One beam spans our tracked mower from side to side, close beside the battery. The crane hook and the cutting-height actuator both pull on it, though never both at full force.

Datum: the middle of the machine, at the height of the post tops; left and right are as seen from in front of the machine. The beam stands on two 38 mm square posts centred 463 mm each side. The side walls are 990 mm apart, and a floor lies 49 mm above the datum.

- Middle, on top: lifting eye, 80 mm along the beam, 5.5 kN upward.
- 190 mm left, below: actuator lugs, their eyes 15 mm behind the beam's middle, 6.8 kN downward at stall.
- 80 mm each side, below: two light hangers.
- Front face, 19 mm up: M6 at ±150.
- Rear face, 19 mm up: M6 at −418 (left is minus), −278, 200 and 300; M4 at 449 and 471.

The screws hold electrical boxes and the console, and there is no reaching behind them. 200 a year, outdoors.

I saw the beam from 38.1 mm square tube, 964.6 mm long, which sits flush on the posts and stays under the floor. The wall is 4 mm.

I treat it as resting freely on its posts, 926 mm apart. The hook gives 5.5 kN × 926 / 4 = 1.27 kN m. The stalled actuator gives 6.8 × 273 × 653 / 926 = 1.31 kN m. With its rounded corners the section has about 5,300 mm³, so the stress is near 245 MPa. That would bend S235; S355 leaves a factor of 1.4, and I want a proof lift on the first frame. The actuator pulls 15 mm behind the beam's middle, so it also twists the beam, by 6.8 kN × 15 = 102 N m. The posts, which are welded to it, hold that, and it adds at most 11 MPa of shear, which leaves the factor as it is.

All the screw holes lie at mid-height on the front and rear faces, where bending stress is least. The M6 places are 9 mm holes for rivet nuts, since nobody can hold a nut inside. The two M4 holes are tapped straight into the wall, which holds over five threads.

The part in CadQuery (millimetres):

```python
"""Bridge: the beam on its two posts.

The origin is the middle of the tube, 19.05 mm above the post tops; x runs to the right as seen from in front of the machine, y to the rear, z up.
"""

import cadquery as cq

BLOCK = 12.7
TUBE = 38.1
TUBE_R = 4.5
RIVET_HOLE = {5: 7, 6: 9}
WALL_X = 495
RAIL_OUT = WALL_X - BLOCK
BRIDGE_WALL = 4
AERIAL = (-348, 170)
INTERLOCK_X = 460
SWITCH_SCREWS = 11


def tube(w, h, length, wall, r=TUBE_R):
    outer = cq.Workplane("XY").box(length, w, h).edges("|X").fillet(r)
    inner = cq.Workplane("XY").box(length, w - 2 * wall, h - 2 * wall).edges("|X").fillet(r - wall)
    return outer.cut(inner)


FLOOR_SCREWS, RECEIVER_SCREWS, FUSE_X, FUSE_SCREWS = (-150, 150), 70, 250, 50


def drill(d, depth, y, spots):
    """Holes from the front or rear face at y, towards the middle of the tube."""
    return (
        cq.Workplane("XZ", origin=(0, y, 0))
        .pushPoints([(x, 0) for x in spots])
        .circle(d / 2)
        .extrude(depth if y > 0 else -depth)
    )


def make_bridge():
    behind = [x + s * half for x, half in ((AERIAL[0], RECEIVER_SCREWS), (FUSE_X, FUSE_SCREWS)) for s in (1, -1)]
    switch = [INTERLOCK_X + s * SWITCH_SCREWS for s in (1, -1)]
    return (
        tube(TUBE, TUBE, 2 * RAIL_OUT, BRIDGE_WALL)
        .cut(drill(RIVET_HOLE[6], 2 * BRIDGE_WALL, -TUBE / 2, FLOOR_SCREWS))
        .cut(drill(RIVET_HOLE[6], 2 * BRIDGE_WALL, TUBE / 2, behind))
        .cut(drill(4, 2 * BRIDGE_WALL, TUBE / 2, switch))
    )


result = make_bridge()
```
